- One of a pair that holds an air monitor on a flat timber post, leaning 12 degrees with its face down.
- Datum: the side toward the monitor, with X up along it from the monitor's middle.
- Two feet lie on this side at X +123 and X -123. Each is 20 mm wide and 6.5 mm thick, with a 4.5 mm hole.
- The other side lies against the post.
- A steel band, 12.7 x 0.6 mm, crosses the monitor's side at X 78 and pulls the wedge to the post with about 300 N.
- Loads: 55 N down the post, and 106 N pulling the upper foot away.
- The post may not be drilled.
- The monitor's rim reaches X ±143.5.
- Damp air, dust and ammonia.
- 2,000 a year.

A thick, plain block suits timber better than moulding, where it would need coring and a tool of its own. Oak stands the damp and grips the post, and a router cuts the outline from planed stock.

The wedge is 27 mm thick, which carries the 20 mm feet with margin. It runs from X -135 to 144. Measured square to the post, it grows from 7 to 65 mm, which gives the 12 degrees. The thick end is up, so if the wedge slips down, the band tightens.

The two fixings differ because the depth does. At the upper foot there are 62 mm of wood, so a 28 mm deep pilot takes a long tapping screw. At the lower foot only 9.7 mm remain, too little for a screw to hold. There an M4 bolt comes through from behind. Its head sits in a slot 7.2 mm wide, which stops it from turning, and 5.5 mm of wood stays under it. The head lies below the back face and clears the post.

The part in FreeCAD (millimetres):

```python
"""Wedge."""

import FreeCAD as App
import Part
from FreeCAD import Vector
from math import cos, radians, sin

TILT = 12
FOOT_X = 123
WEDGE_LOW, WEDGE_HIGH, WEDGE_TIP, WEDGE_T, WEDGE_R = -135, 144, 7, 27, 4
WEDGE_PILOT, WEDGE_PILOT_DEPTH = 3, 28
BOLT_SEAT, BOLT_SLOT_L, BOLT_SLOT_W = 5.5, 12, 7.2  # keeps an M4 hexagon head from turning
M4_CLEAR = 4.5


def wedge_corners():
    """Lower front, lower back, upper back, upper front; the case's side is Y = 0."""
    deep = WEDGE_TIP + (WEDGE_HIGH - WEDGE_LOW) * sin(radians(TILT))
    behind = lambda x, depth: (x - depth * sin(radians(TILT)), -depth * cos(radians(TILT)))
    return [(WEDGE_LOW, 0), behind(WEDGE_LOW, WEDGE_TIP), behind(WEDGE_HIGH, deep), (WEDGE_HIGH, 0)]


corners = [Vector(x, y, -WEDGE_T / 2) for x, y in wedge_corners()]
side = Part.Face(Part.makePolygon(corners + corners[:1]))
wedge = side.extrude(Vector(0, 0, WEDGE_T))
lowest = min(
    (e for e in wedge.Edges if abs(e.BoundBox.ZLength - WEDGE_T) < 0.01),
    key=lambda e: e.CenterOfMass.y,
)
wedge = wedge.makeFillet(WEDGE_R, [lowest])

back = Vector(0, -1, 0)
pilot = Part.makeCylinder(WEDGE_PILOT / 2, WEDGE_PILOT_DEPTH, Vector(FOOT_X, 0, 0), back)
clear = Part.makeCylinder(M4_CLEAR / 2, BOLT_SEAT + WEDGE_TIP, Vector(-FOOT_X, 0, 0), back)

r = BOLT_SLOT_W / 2
h = BOLT_SLOT_L / 2 - r
x, y = -FOOT_X, -BOLT_SEAT
slot = Part.Wire([
    Part.LineSegment(Vector(x + r, y, -h), Vector(x + r, y, h)).toShape(),
    Part.Arc(Vector(x + r, y, h), Vector(x, y, h + r), Vector(x - r, y, h)).toShape(),
    Part.LineSegment(Vector(x - r, y, h), Vector(x - r, y, -h)).toShape(),
    Part.Arc(Vector(x - r, y, -h), Vector(x, y, -h - r), Vector(x + r, y, -h)).toShape(),
])
seat = Part.Face(slot).extrude(back * WEDGE_TIP)

result = wedge.cut(pilot).cut(clear).cut(seat)
Part.show(result)
```
